Design the housing for a very small reversible gear pump, 110 bar either way, mineral oil. Two per machine, four a year.

Datum: the joint face with the cover, midway between the gears. The gears lie at y = ±6.8, are 15.2 mm across their tips and 2.97 mm wide, and must sit wholly in your part. Their 5.97 mm journals run in bushes 8 mm outside and 4 mm long. The shaft at y = +6.8 leaves through the far side, past a 12 x 4 mm lip seal, into a motor housing with a 15 mm bore. Both shafts are hollow and lead the oil that leaks past your bushes up to an unpressurised drain in the cover; the longer one takes it in behind the seal, through a 1.5 mm cross hole 9.2 mm below the joint face.

The cover matches your outline of 38 x 40 mm. It has oil ways of 2.8 mm at x = ±5.5, 3 mm dowels at x = ±12.3, and M4 bolts at x = ±14, y = ±15. Your depth may be up to 16 mm, with anything that enters the motor housing.

Leakage governs a pump this small, so chambers, bush seats and dowel holes are milled in one set-up. I use 7075-T6 for strength, hard anodised against wear.

Each chamber is 15.28 mm wide, 0.04 mm clear of the tips, and 3 mm deep, which leaves 0.03 mm of end play. Grinding the joint face sets that last figure.

A slot, 16.4 x 4 mm, joins both sides of the mesh to the cover's oil ways. Two shallow grooves in the floor, 2.2 mm apart, let out oil shut in between the teeth.

An O-ring groove of 32.5 mm mean diameter passes round chambers and dowels, but inside the bolts. If full pressure filled it to its outer edge, the cover would lift with 11 x 935 = 10.3 kN, or 2.6 kN a bolt.

The body is 12 mm deep. A spigot, 14.95 x 2 mm, centres it on the motor housing, and the shaft seal's seat starts in it.

The model, in build123d:

```python
"""Pump body. z = 0 is the face on the motor housing; the joint face, the brief's datum, lies at z = 12, with the cover above it."""

import math
from build123d import *

UP = (Align.CENTER, Align.CENTER, Align.MIN)
Z = Vector(0, 0, 1)
SIDES = (-1, 1)
PUMP_L = 38
PUMP_W = 40
PUMP_CORNER = 2
BODY_H = 12
PUMP_BOLTS = [(i * 14, j * 15) for i in SIDES for j in SIDES]
MODULE = 0.8
TEETH = 17
GEAR_Y = MODULE * TEETH / 2
CHAMBER_D, CHAMBER_H, KIDNEY_L, KIDNEY_W = 15.28, 3, 16.4, 4  # 0.03 of end play, and 0.04 at the tips, of which the journals' play takes half
TRAP_LAND, TRAP_W, TRAP_H, TRAP_REACH = 2.2, 2, 0.6, 6  # grooves let out the oil that two pairs of teeth shut in; the land is one base pitch, seen along x
PUMP_BUSH_D = 8
PUMP_BUSH_SEAT = 4.1
JOURNAL_ROOM_D = 6.5
JOURNAL_ROOM = 7
SEAL_ROOM_D = 8
SEAL_ROOM_H = 1.6
FACE_RING_D, FACE_GROOVE_W, FACE_GROOVE_H = 32.5, 2, 1.15  # for O-ring 31 x 1.5
PUMP_DOWEL_X = 12.3
PUMP_DOWEL_DEEP = 4.5
PUMP_DOWEL_BORE = 2.97
SEAL_D, SEAL_H, BELL_BORE, BODY_SPIGOT_H = 12, 4, 15, 2


def frame(at, z, x=None):
    """A place whose z points along z."""
    return Location(Plane(Vector(at), x_dir=x, z_dir=z))


def hole(at, along, d, depth, tip=False, lead=0.0):
    """A hole from at. tip: it ends in a drill's 118 degree point; lead: the chamfer at its mouth."""
    with Locations(frame(at, along)):
        Cylinder(d / 2, depth, align=UP, mode=Mode.SUBTRACT)
        if lead:
            Cone(d / 2 + lead, d / 2, lead, align=UP, mode=Mode.SUBTRACT)
        if tip:
            with Locations((0, 0, depth)):
                Cone(d / 2, 0, d / 2 / math.tan(math.radians(59)), align=UP, mode=Mode.SUBTRACT)


def rod(at, along, d, length):
    with Locations(frame(at, along)):
        Cylinder(d / 2, length, align=UP)


def rounded(length, width, radius, z=0.0):
    with BuildSketch(Plane.XY.offset(z)) as sketch:
        RectangleRounded(length, width, radius)
    return sketch.sketch


def pump_outline():
    return rounded(PUMP_L, PUMP_W, PUMP_CORNER)


with BuildPart() as part:
    extrude(pump_outline(), BODY_H)
    rod((0, GEAR_Y, 0), -Z, BELL_BORE - 0.05, BODY_SPIGOT_H)
    with BuildSketch(Plane.XY.offset(BODY_H)):
        with Locations((0, GEAR_Y), (0, -GEAR_Y)):
            Circle(CHAMBER_D / 2)
        SlotOverall(KIDNEY_L, KIDNEY_W)
    extrude(amount=-CHAMBER_H, mode=Mode.SUBTRACT)
    with BuildSketch(Plane.XY.offset(BODY_H - CHAMBER_H)):
        with Locations([(s * (TRAP_REACH + TRAP_LAND / 2) / 2, 0) for s in SIDES]):
            SlotOverall(TRAP_REACH - TRAP_LAND / 2, TRAP_W)
    extrude(amount=-TRAP_H, mode=Mode.SUBTRACT)
    with BuildSketch(Plane.XY.offset(BODY_H)):
        Circle((FACE_RING_D + FACE_GROOVE_W) / 2)
        Circle((FACE_RING_D - FACE_GROOVE_W) / 2, mode=Mode.SUBTRACT)
    extrude(amount=-FACE_GROOVE_H, mode=Mode.SUBTRACT)
    hole((0, GEAR_Y, BODY_H), -Z, JOURNAL_ROOM_D, BODY_H)
    hole((0, GEAR_Y, -BODY_SPIGOT_H), Z, SEAL_D, SEAL_H)
    hole((0, GEAR_Y, -BODY_SPIGOT_H), Z, SEAL_ROOM_D, SEAL_H + SEAL_ROOM_H)
    hole((0, -GEAR_Y, BODY_H), -Z, JOURNAL_ROOM_D, CHAMBER_H + JOURNAL_ROOM)
    for s in SIDES:
        hole((0, s * GEAR_Y, BODY_H), -Z, PUMP_BUSH_D, CHAMBER_H + PUMP_BUSH_SEAT)
        hole((s * PUMP_DOWEL_X, 0, BODY_H), -Z, PUMP_DOWEL_BORE, PUMP_DOWEL_DEEP)
        hole((s * PUMP_DOWEL_X, 0, BODY_H), -Z, 2.8, PUMP_DOWEL_DEEP + 0.5, tip=True)
    for x, y in PUMP_BOLTS:
        hole((x, y, 0), Z, 4.5, BODY_H)

result = part.part
```
